- Carries a rubber scraper lip round a 16 mm piston rod, and holds it in the cylinder's cover by its grip alone.
- Datum: a shoulder in the cover. From there a 26 mm bore runs 6 mm forward, and the cover's face is 8.5 mm away.
- From behind, a fixed nose 23.9 mm across reaches 3.0 mm ahead of the shoulder, inside this part.
- The lip is moulded on afterwards. It wants an edge to wrap round, out to 21 mm across, and needs 0.8 mm behind that edge plus a little air to the nose.
- Load: the rod's drag on the lip, both ways. Grit and oil mist.
- Yearly need: 50,000.

A thin ring that grips outside, leaves room inside and offers an edge for rubber is a drawn cup with a hole. At 50,000 a year a press tool pays. I use 0.5 mm DC01, which draws this shallow cup in one go.

The length adds up from the shoulder: 3.0 mm of nose, 0.2 mm of air, 0.8 mm of rubber and 0.5 mm of sheet make 4.5 mm. The inside is 25.1 mm across and clears the nose by 0.6 mm all round.

A drawn diameter isn't close enough for a press fit. The cup is drawn to 26.14 mm and ground to 26.04 mm, which gives 0.04 mm of grip over the 3 mm behind the bend. The 19 mm hole leaves a 1 mm edge under the rubber. Zinc plating with a passivation keeps rust away. It goes on after grinding, 5 µm thick, and so brings the grip to 0.05 mm.

CAD program (FreeCAD, mm):

```python
"""Scraper cup. X points to the rear; the origin is on the axis in the front face, 4.5 mm ahead of the cover's shoulder."""

import FreeCAD as App
import Part
from FreeCAD import Vector

SCRAPER_SEAT_D = 26
SCRAPER_SEAT_L = 8.5
CUP_X, CUP_T, CUP_BEND_R = 4, 0.5, 1
CUP_GRIP, CUP_GRINDING = 0.04, 0.1  # on the diameter: press fit, and what is ground off after drawing
CUP_HOLE_D = 19
CUP_L = SCRAPER_SEAT_L - CUP_X
CUP_D = SCRAPER_SEAT_D + CUP_GRIP
CUP_DRAWN_D = CUP_D + CUP_GRINDING
ALONG_X = Vector(1, 0, 0)


def rounded_cylinder(radius, x, bend_r):
    """Cylinder of the cup's length from x to the rear, with its front edge rounded."""
    cylinder = Part.makeCylinder(radius, CUP_L, Vector(x, 0, 0), ALONG_X)
    front = [e for e in cylinder.Edges if abs(e.CenterOfMass.x - x) < 0.01]
    return cylinder.makeFillet(bend_r, front)


cup = rounded_cylinder(CUP_DRAWN_D / 2, 0, CUP_BEND_R + CUP_T)
cup = cup.cut(rounded_cylinder(CUP_DRAWN_D / 2 - CUP_T, CUP_T, CUP_BEND_R))
cup = cup.cut(Part.makeCylinder(CUP_HOLE_D / 2, CUP_L, Vector(0, 0, 0), ALONG_X))
# The outside is ground to its press fit
cup = cup.common(Part.makeCylinder(CUP_D / 2, CUP_L, Vector(0, 0, 0), ALONG_X))

result = cup
Part.show(result)
```
